A motor stands out through the side wall of a robot's elbow, and needs a cap that keeps hands and splashes off it.

Datum: the motor's axis at the wall's outer face; x forward, z up, heights outward.
- The motor is 100 × 100 mm and ends at height 56.
- Two plugs sit on its rear side: mouths at x −61, height 26, z ±14. Leave 50 mm behind them for plugs and cables.
- The wall offers two M5 threads, at (66, 75) and (54, −78). The wall ends at x 20. Further back lies a plastic cover, which offers no thread and doesn't reach the rim: it lies 1 mm under it at x 20 and 3 mm at x −126, and up to 8.5 mm along the lower edge, where its corner is bevelled.
- The motor runs on 400 V, so the cap must not feed a flame.
- Motor and plugs are sealed themselves; the cap need not be watertight.
- White, easy to wipe, 400 a year.

The cap is a guard, not a seal, so a thin moulded shell does. I choose flame-retardant PC-ABS with 2.5 mm walls.

It is 74 mm high, which leaves 15.5 mm over the motor's end. The rim runs from x 84 to x −126, because the plugs and their cables need the room behind. In front nothing needs the height, so from x 23 the top falls away at 23°. That facet still clears the motor's front edge. A lower shoulder, 26 mm high, widens the cap on its upper side.

The walls have 3° of draft and the creases 5 mm radii. Nothing is undercut, so a plain two-part mould opens straight outward, with its sprue in the middle of the top. Two ears, 4 mm thick, reach out to the threads with 5.5 mm holes.

Behind the wall the rim lies clear of the cover, by 3 mm at its rear edge. Pressed there without a support, the cap would tip about x 20, and the ears, some 40 mm in front of that, would have to hold 3.7 times the push until the rim met the cover. So a foot is moulded under the straight rear edge, 50 mm long, 2 mm thick and 2.7 mm high. It ends 0.3 mm short of the cover, so that the ears still seat on the wall when the mouldings vary a little. A push on the edge closes that gap, a tenth of the 3 mm, and then goes into the cover: the ears feel about a tenth of what they would without the foot. The foot narrows toward its end, so it draws with the mould.

CAD program (build123d, mm):

```python
"""Motor cap. y points outward, and the wall's outer face lies at y = 106: a height in the brief is y − 106 here."""

import math
from collections import namedtuple
from functools import cache
from build123d import *

X = Vector(1, 0, 0)
Y = Vector(0, 1, 0)
Holes = namedtuple("Holes", "points out d depth kind cored pitch", defaults=("drill", 0, 0))
Pocket = namedtuple("Pocket", "low high out r", defaults=(0,))
Groove = namedtuple("Groove", "d start width")


def polar(r, angle):
    return r * math.cos(math.radians(angle)), r * math.sin(math.radians(angle))


def on(point, way, turn=0):
    """A place whose z runs along way."""
    way = Vector(way).normalized()
    across = Y if abs(way.X) > 0.99 else (X - way * way.X).normalized()
    return Plane(point, across, way).location * Rot(0, 0, turn)


DRAFT = 1.5
LEAD_IN = 0.5
PITCH = {3: 0.5, 4: 0.7, 5: 0.8, 6: 1, 8: 1.25, 10: 1.5, 12: 1.75, 16: 2}
CLEAR = {3: 3.4, 4: 4.5, 5: 5.5, 6: 6.6, 8: 9, 10: 11, 12: 13.5, 16: 18.5}
RING_FLARE = 0.7
HOUSE_LEFT = 106
EAR_THICKNESS = 4
CREASE_R = 5
MOTOR_CAP_PLAN = [(84, -68), (84, 62), (-102, 74), (-126, 30), (-126, -30), (-102, -68)]  # x, z at the rim
MOTOR_CAP_SHOULDER = [(52, 40), (52, 98), (-60, 58), (-60, 40)]
MOTOR_CAP_HEIGHTS, MOTOR_CAP_WALL, MOTOR_CAP_DRAFT = (74, 26), 2.5, 3  # the heights: of cap and shoulder
MOTOR_CAP_CREASE, MOTOR_CAP_SLOPE = 23, 23  # x where the front facet starts, and its angle
MOTOR_CAP_FOOT = (50, 2, 2.7)  # under the rear edge, 0.3 short of the cover: long, thick, high
MOTOR_CAP_TAPS = Holes([(66, HOUSE_LEFT, 75), (54, HOUSE_LEFT, -78)], Y, 5, 11, "tap")


def oblong(plane, u0, u1, v0, v1, r):
    with BuildSketch(plane) as sketch:
        with Locations(((u0 + u1) / 2, (v0 + v1) / 2)):
            RectangleRounded(u1 - u0, v1 - v0, r) if r else Rectangle(u1 - u0, v1 - v0)
    return sketch.sketch


def outline(plane, corners, r=0):
    with BuildSketch(plane) as sketch:
        with BuildLine():
            Polyline(*corners, close=True)
        make_face()
        if r:
            fillet(sketch.vertices(), r)
    return sketch.sketch


def drawn(sketch, way, length, mode=Mode.ADD, draft=DRAFT):
    """A sketch drawn out of the parting, with draft."""
    face = sketch.face()
    extrude(face if face.normal_at().dot(way) > 0 else -face, length, taper=draft, mode=mode)


def spun(corners, place=Location(), mode=Mode.ADD):
    """A body of revolution through corners (diameter, z)."""
    revolve(place * outline(Plane.XZ, [(d / 2, z) for d, z in corners]), place.z_axis, mode=mode)


def machine(*cuts):
    """Takes holes, pockets and grooves out of the part that is being built."""
    for cut in cuts:
        if isinstance(cut, Groove):
            spun([(cut.d, cut.start), (cut.d + 12, cut.start), (cut.d + 12, cut.start + cut.width), (cut.d, cut.start + cut.width)], mode=Mode.SUBTRACT)
            continue
        if isinstance(cut, Pocket):
            plane = Plane(on((0, 0, 0), cut.out))
            (u0, u1), (v0, v1), (w0, w1) = map(sorted, zip(*(plane.to_local_coords(Vector(p)) for p in (cut.low, cut.high))))
            extrude(oblong(plane.offset(w0), u0, u1, v0, v1, cut.r), w1 - w0, mode=Mode.SUBTRACT)
            continue
        d, depth = cut.d, cut.depth
        corners = [(d, 0), (d, depth)]
        if cut.kind == "tap":
            corners += [(d - PITCH[d], depth), (d - PITCH[d], depth + 2 * PITCH[d])]
        elif cut.kind == "seat":
            corners[:1] = [(d + 2 * LEAD_IN, 0), (d, LEAD_IN)]
        elif cut.kind == "lead":
            corners[0] = (d + 2 * RING_FLARE, 0)
        elif cut.kind == "countersink":
            corners = [(d, 0), (d - 2 * depth, depth)]
        with BuildPart(mode=Mode.PRIVATE) as cutter:
            spun([(left := cut.cored * (cut.kind == "ring"), 0), *corners, (left, corners[-1][1])])
        with Locations(*(on(p, -cut.out) for p in cut.points)):
            add(cutter.part, mode=Mode.SUBTRACT)


@cache
def motor_cap_body(wall=0):
    """With wall: the room inside."""
    rim, top = Plane.XZ.offset(-HOUSE_LEFT), HOUSE_LEFT + MOTOR_CAP_HEIGHTS[0]
    with BuildPart() as part:
        for corners, height in zip((MOTOR_CAP_PLAN, MOTOR_CAP_SHOULDER), MOTOR_CAP_HEIGHTS):
            with BuildPart() as body:
                with BuildSketch(rim, mode=Mode.PRIVATE) as plan:
                    add(outline(Plane.XY, corners))
                    if wall:
                        offset(amount=-wall)
                drawn(plan.sketch, Y, height - wall, draft=MOTOR_CAP_DRAFT)
                split(bisect_by=Plane((MOTOR_CAP_CREASE, top, 0), z_dir=polar(1, 90 - MOTOR_CAP_SLOPE)).offset(-wall), keep=Keep.BOTTOM)
                fillet([edge for edge in body.edges() if edge.center().Y > HOUSE_LEFT + 1], CREASE_R - wall)
    return part.part


@cache
def motor_cap_skin():
    with BuildPart() as part:
        add(motor_cap_body())
        for x, y, z in MOTOR_CAP_TAPS.points:
            drawn(oblong(Plane.XZ.offset(-y), x - 9, x + 9, *sorted((0, z + math.copysign(8, z))), 6), Y, EAR_THICKNESS)
        middle, (long, thick, high) = min(MOTOR_CAP_PLAN)[0] + MOTOR_CAP_WALL / 2, MOTOR_CAP_FOOT
        drawn(oblong(Plane.XZ.offset(-HOUSE_LEFT), middle - thick / 2, middle + thick / 2, -long / 2, long / 2, 0), -Y, high)
    return part.part


@cache
def make_motor_cap():
    with BuildPart() as part:
        add(motor_cap_skin())
        add(motor_cap_body(MOTOR_CAP_WALL), mode=Mode.SUBTRACT)
        machine(Holes(MOTOR_CAP_TAPS.points, -Y, CLEAR[5], EAR_THICKNESS))
    return part.part


result = make_motor_cap()
```
